When a drone's folding arm is raised, this latch must click shut by itself and hold the arm up until a thumb releases it; a 5 g landing pulls on it with 650 N. Its datum is a 4 mm pivot pin on the arm. A fixed 4 mm catch pin lies 12 mm inboard at the same height, with its distance varying by about a tenth of a millimetre, the slot around the latch is 10.3 mm wide with its floor 5.5 mm below the pivot and its outer end 18.5 mm outboard, and a spring 5 mm across pushes up 8.5 mm outboard, standing from 6.5 mm below the pivot to 4.5 mm above; 1,800 a year, used outdoors.

I make it a rocker: the spring lifts the tail and drives the hook down behind the catch pin, and the thumb presses the tail.

The hook's face is an arc centred 1.2 mm off the pivot. It acts as a 5.7° wedge, shallow enough to hold by friction, and 8° of turn takes up 0.17 mm, so the pins' tolerance never becomes play. The sloping nose rides over the pin as the arm comes up.

Above the catch pin the neck is 8.3 mm high and 10 mm wide. With 650 N pulling 7.9 mm below its middle, it sees about 52 MPa, easy for 7075-T6. The profile is milled, then black anodised against the weather.

The underside has two slopes: the tail stops on the slot's floor after 21°, the heel after 8° the other way. The spring's pocket is 7 mm wide, which leaves the spring room as the latch tilts.

The model, in CadQuery:

```python
"""Latch. A rocker about its pin at the origin: the spring wedges the hook behind the catch pin, the thumb presses the tail."""

import math
import cadquery as cq

PIN_D = 4
LATCH_BORE = 4.05
LATCH_X, LATCH_Z, CATCH_X, LATCH_W, LATCH_SWING = 9, 10, -3, 10, 21
HOOK_REACH, HOOK_THROAT, HOOK_TOP, HOOK_T = 4.2, 3.7, 12, 5.5
HOOK_OFFSET, HOOK_SPARE = 1.2, 8  # the hook's face is eccentric, a self-locking wedge of 5.7 degrees: 8 degrees of turn each way take up 0.17
LATCH_TAIL = 22
SLOT_FLOOR = 4.5
SPRING_X = 17.5
SPRING_Z = 3.5
SPRING_POCKET = 7
SPRING_FITTED = 11


def slope(degrees):
    return math.tan(math.radians(degrees))


tail, floor = LATCH_TAIL - LATCH_X, SLOT_FLOOR - LATCH_Z
radius = math.hypot(LATCH_X - CATCH_X, HOOK_OFFSET) + PIN_D / 2
tip, middle, throat = ((-math.sqrt(radius ** 2 - (y + HOOK_OFFSET) ** 2), y) for y in (-HOOK_REACH, 0, HOOK_THROAT))
# the heel meets the slot's floor while the arm is folded, the tail at full swing
heel, lifted = ((x, floor / math.cos(math.radians(turn)) + x * slope(turn)) for x, turn in ((-5.5, -HOOK_SPARE), (tail, LATCH_SWING)))
nose = middle[0] - HOOK_T

latch = (
    cq.Workplane("XY", origin=(0, 0, -LATCH_W / 2))
    .moveTo(*tip)
    .threePointArc(middle, throat)
    .polyline([throat, (-8, HOOK_THROAT), heel, (2, -4.5), lifted, (tail, HOOK_TOP), (nose, HOOK_TOP), (nose, HOOK_THROAT + 1)])
    .close()
    .moveTo(0, 0)
    .circle(LATCH_BORE / 2)
    .extrude(LATCH_W)
)
latch = latch.edges("|Z").filter(lambda e: abs(e.Center().y - HOOK_THROAT) < 0.01).fillet(1.6)
latch = latch.edges("|Z and >Y").fillet(2)
latch = latch.edges("|Z").edges(cq.selectors.NearestToPointSelector((*tip, 0))).fillet(0.5)

pocket = (
    cq.Workplane("XZ", origin=(SPRING_X - LATCH_X, SPRING_Z + SPRING_FITTED - LATCH_Z, 0))
    .circle(SPRING_POCKET / 2)
    .extrude(SPRING_FITTED)
)

result = latch.cut(pocket)
```
